Rear body of a peristaltic pump head; 200 a year, no money for dies. Datum: rotor axis, x right, y up, z forward from its back.

- Drive: 54.96 mm nose, 2.5 mm proud. M6 screws at (±69, −33), (0, −68).
- Rotor: bearing 30 × 7 from z 5; 80 mm disc, z 13.5–19.5; rollers sweeping 84 mm from z 20.5 on.
- Cam: 48 mm, z 2–11.5, centre at y 83, wandering from x 1 to −16. Its 16 mm shaft climbs from y 67 to 99.
- M8 × 0.75 screw pressing on the cam from above at z 7.5, with 400 N. It sets the cam up to 0.35 mm higher or lower. A 2 mm stop pin crosses it at (3.3, 117.5).
- Sliding block in front of z 20: dovetail 72 mm wide at its rear face and 66 mm at its neck, 5 mm high, 30° flanks, from y 52 up. Shut, its arched tube track has a radius of 47.3 mm about the rotor axis.
- Front support: meets at z 36; 5 mm dowels (±52, −46), M6 (±30, −58).
- Tube guides: 32 mm wide about z 36, bottom y −27 with 13 mm corner radii; dowels (±68, −4.5).
- Spills must drain; wiped with ethanol.

Without dies, this is milled from 6061-T6 plate and chromed against wear and ethanol.

- **Thickness:** behind the block it is 20 mm; the lower wall makes it 36 mm, so it is milled from 40 mm plate. The M8 thread has 3.5 mm of metal behind it and 3.5 mm in front, which makes 15, and the dovetail takes 5.
- **Crown:** it bridges the 68 mm cam recess. Beside the thread 7 mm of width and 14 mm of height remain. As a free beam, 400 × 68 / 4 / (7 × 14² / 6) = 30 MPa, low for this alloy.
- **Centring:** the 55 mm register and the bearing seat share the rotor's axis, lined up by the bored 22 mm shaft hole.
- **Cam recess:** 12 mm deep. A 17 mm slot lets the shaft climb.
- **Lower wall:** it rises to z 36 and holds half of the guides' channel. The support closes the other half, so the guides are shut in.
- **Drain:** a channel 35 mm wide and 8 mm deep leaves the rotor's room at the bottom, around an island for the lowest screw. The dovetail's groove has an undercut lower end, which alone would be a gutter 2.9 mm deep that holds about 0.5 mL. A notch there, 6 mm wide at x 0 and from z 15 to 20, drains it down into the disc's recess, and so into the rotor's room.

CAD program (FreeCAD, mm):

```python
"""Head base."""

import FreeCAD as App
import Part
from FreeCAD import Vector
from math import radians, sin, tan

HEAD_HALF, HEAD_BOTTOM, HEAD_CORNER = 82, -75, 46
BASE_T = 20
TUBE_Z = 36
SUPPORT_Z = 52
DRAIN_W, DRAIN_H, DRAIN_ISLAND = 35, 8, 14
HEAD_SCREWS = [(-69, -33), (69, -33), (0, -68)]
BODY_SCREWS, BODY_DOWELS, DOWEL_DRILL = [(-30, -58), (30, -58)], [(-52, -46), (52, -46)], 4.8
DOVETAIL_HALF, DOVETAIL_H, DOVETAIL_Y, DOVETAIL_R, SLIDE_PLAY = 36, 5, 52, 6.5, 0.1  # plated and greased
NOTCH_W = 6
DISC_T = 6
DISC_SPAN = 33
DISC_RECESS = 85
ROTOR_ROOM = 45
DISC_Z = (TUBE_Z - DISC_SPAN / 2 - DISC_T, TUBE_Z + DISC_SPAN / 2)
SHAFT_BEARING = (17, 30, 7)
BEARING_Z = (5, 60)
BEARING_SEAT = SHAFT_BEARING[1] + 0.01
SHAFT_HOLE = 22
CAM_Y = 67
CAM_D = 48
THROW = 16
PAST_CENTRE = 3
CAMSHAFT_D = 16
CAM_FLOOR, CAM_CEILING, CAM_ROOM = CAM_Y + THROW - CAM_D / 2 - 0.4, CAM_Y + THROW + CAM_D / 2 + 0.2, 12
ADJUSTER_Z = 7.5
CROWN = 122
STOP_PIN = (3.3, 117.5)
GUIDE_Y = (-27, 3)
GUIDE_R = 13
GUIDE_PIN = (68, -4.5)
REGISTER_D = 55
REGISTER_H = 3
GUIDE_PINS = [(-GUIDE_PIN[0], GUIDE_PIN[1]), GUIDE_PIN]


def rounded(*corners):
    """A polygon through (x, y) or (x, y, corner radius)."""
    points = [Vector(c[0], c[1], 0) for c in corners]
    bends = []
    for i, corner in enumerate(corners):
        p = points[i]
        if len(corner) == 2:
            bends.append((p, None, p))
            continue
        radius = corner[2]
        back = (points[i - 1] - p).normalize()
        ahead = (points[(i + 1) % len(points)] - p).normalize()
        half_angle = back.getAngle(ahead) / 2
        reach = radius / tan(half_angle)
        middle = p + (back + ahead).normalize() * (radius / sin(half_angle) - radius)
        bends.append((p + back * reach, middle, p + ahead * reach))
    edges = []
    for i, (start, middle, end) in enumerate(bends):
        if middle is not None:
            edges.append(Part.Arc(start, middle, end).toShape())
        edges.append(Part.LineSegment(end, bends[(i + 1) % len(bends)][0]).toShape())
    return Part.Face(Part.Wire(edges))


def symmetric(*half):
    """The same, from its right half."""
    return rounded(*half, *[(-c[0], *c[1:]) for c in reversed(half) if c[0]])


def upright_slot(y, length, width):
    """A slot along y, centred on (0, y); the length is between the centres of its ends."""
    r, low, high = width / 2, y - length / 2, y + length / 2
    curves = [
        Part.Arc(Vector(r, high, 0), Vector(0, high + r, 0), Vector(-r, high, 0)),
        Part.LineSegment(Vector(-r, high, 0), Vector(-r, low, 0)),
        Part.Arc(Vector(-r, low, 0), Vector(0, low - r, 0), Vector(r, low, 0)),
        Part.LineSegment(Vector(r, low, 0), Vector(r, high, 0)),
    ]
    return Part.Face(Part.Wire([c.toShape() for c in curves]))


def slab(face, start, end):
    """The face extruded from one height to another."""
    return face.extrude(Vector(0, 0, end - start)).translated(Vector(0, 0, start))


def bore(d, start, end, places=((0, 0),)):
    """Cutters for flat-bottomed or through holes along z."""
    return [Part.makeCylinder(d / 2, abs(end - start), Vector(x, y, min(start, end))) for x, y in places]


def reamed(d, start, depth, places):
    """Blind dowel holes; the drill goes deeper than the reamer."""
    return bore(d, start, start + depth, places) + bore(DOWEL_DRILL, start, start + 1.1 * depth, places)


def head_outline():
    return symmetric((HEAD_HALF, HEAD_BOTTOM, HEAD_CORNER), (HEAD_HALF, 92, 40), (53, 105, 14), (46, 115, 4), (0, CROWN + 5, 150))


def cam_recess():
    """The cam wanders sideways in here; under the adjuster a scallop lets it rise as far as the screw allows."""
    half = (CAM_D + THROW + 4) / 2
    left, right = -THROW / 2 - half, -THROW / 2 + half
    room = rounded((left, CAM_FLOOR, 14), (right, CAM_FLOOR, 14), (right, CAM_CEILING, 14), (left, CAM_CEILING, 14))
    scallop = (THROW * sin(radians(PAST_CENTRE)), CAM_Y + THROW + 0.5)
    return [slab(room, 0, CAM_ROOM)] + bore(CAM_D + 0.4, 0, CAM_ROOM, [scallop])


def dovetail():
    """Its lip ends above the track, clear of the tube."""
    wires = []
    for z in (0, DOVETAIL_H):
        inset = z * tan(radians(30))
        half = DOVETAIL_HALF + SLIDE_PLAY - inset
        radius = DOVETAIL_R - inset
        outline = symmetric((half, DOVETAIL_Y - DOVETAIL_R + inset, radius), (half, CROWN + 30 - inset, radius))
        wires.append(outline.OuterWire.translated(Vector(0, 0, BASE_T - DOVETAIL_H + z)))
    return Part.makeLoft(wires, True, True)


def drain():
    """What a split tube spills leaves the rotor's room at its lowest point, on both sides of the bottom screw."""
    outline = symmetric((DRAIN_W / 2, HEAD_BOTTOM - 6, 5), (DRAIN_W / 2, 20 - ROTOR_ROOM, 5))
    island = upright_slot(HEAD_SCREWS[2][1] - 10, 20, DRAIN_ISLAND)
    return slab(outline, TUBE_Z - DRAIN_H, TUBE_Z).cut(slab(island, TUBE_Z - DRAIN_H, TUBE_Z))


def trough(start, end):
    """The wall below the rotor, with a channel for the tube guides; base and support have half each."""
    wall = slab(symmetric((HEAD_HALF, HEAD_BOTTOM, HEAD_CORNER), (HEAD_HALF, GUIDE_Y[0] + GUIDE_R)), start, end)
    wall = wall.cut(Part.makeCylinder(ROTOR_ROOM, end - start, Vector(0, 0, start)))
    half_w, half_h = -GUIDE_Y[0], (SUPPORT_Z - BASE_T) / 2
    channel = slab(symmetric((half_w, -half_h, GUIDE_R), (half_w, half_h, GUIDE_R)), 0, 2 * (HEAD_HALF + 1))
    # x, y, z of the profile become y, z, x
    channel.Placement = App.Placement(Vector(-HEAD_HALF - 1, 0, TUBE_Z), App.Rotation(Vector(1, 1, 1), 120))
    return wall.cut(channel)


base = slab(head_outline(), 0, BASE_T)
# the camshaft climbs in this slot
base = base.cut(slab(upright_slot(CAM_Y + THROW, 2 * THROW + 1, CAMSHAFT_D + 1), 0, BASE_T))
base = base.fuse(Part.makeBox(CAM_D, CAM_D + 8, CAM_ROOM, Vector(-CAM_D / 2, CAM_Y + THROW - (CAM_D + 8) / 2, 0)))
base = base.removeSplitter()
for cutter in cam_recess():
    base = base.cut(cutter)
base = base.fuse(trough(BASE_T, TUBE_Z)).removeSplitter()

cutters = [
    drain(),
    dovetail(),
    *bore(DISC_RECESS, DISC_Z[0] - 1, BASE_T),
    # this notch drains the dovetail's undercut lower end into the disc's recess
    Part.makeBox(NOTCH_W, DOVETAIL_Y - DISC_RECESS / 2 + 1, DOVETAIL_H, Vector(-NOTCH_W / 2, DISC_RECESS / 2 - 1, BASE_T - DOVETAIL_H)),
    *bore(BEARING_SEAT, BEARING_Z[0], BASE_T),
    Part.makeCone(BEARING_SEAT / 2, BEARING_SEAT / 2 + 0.5, 0.5, Vector(0, 0, DISC_Z[0] - 1.5)),
    *bore(REGISTER_D, 0, REGISTER_H),  # centres the head on the drive
    *bore(SHAFT_HOLE, 0, BASE_T),
    *bore(6.6, 0, TUBE_Z, HEAD_SCREWS),
    *bore(6.6, 0, TUBE_Z, BODY_SCREWS),
    *bore(11, 0, TUBE_Z - 6, BODY_SCREWS),
    *reamed(4.98, TUBE_Z, -10, BODY_DOWELS),
    *reamed(4.98, BASE_T, -12, GUIDE_PINS),
    Part.makeCylinder(4, CROWN + 1 - (CAM_CEILING - 2), Vector(0, CAM_CEILING - 2, ADJUSTER_Z), Vector(0, 1, 0)),
    *bore(2, 0, BASE_T, [STOP_PIN]),
]
for cutter in cutters:
    base = base.cut(cutter)

result = base.removeSplitter()
Part.show(result)
```
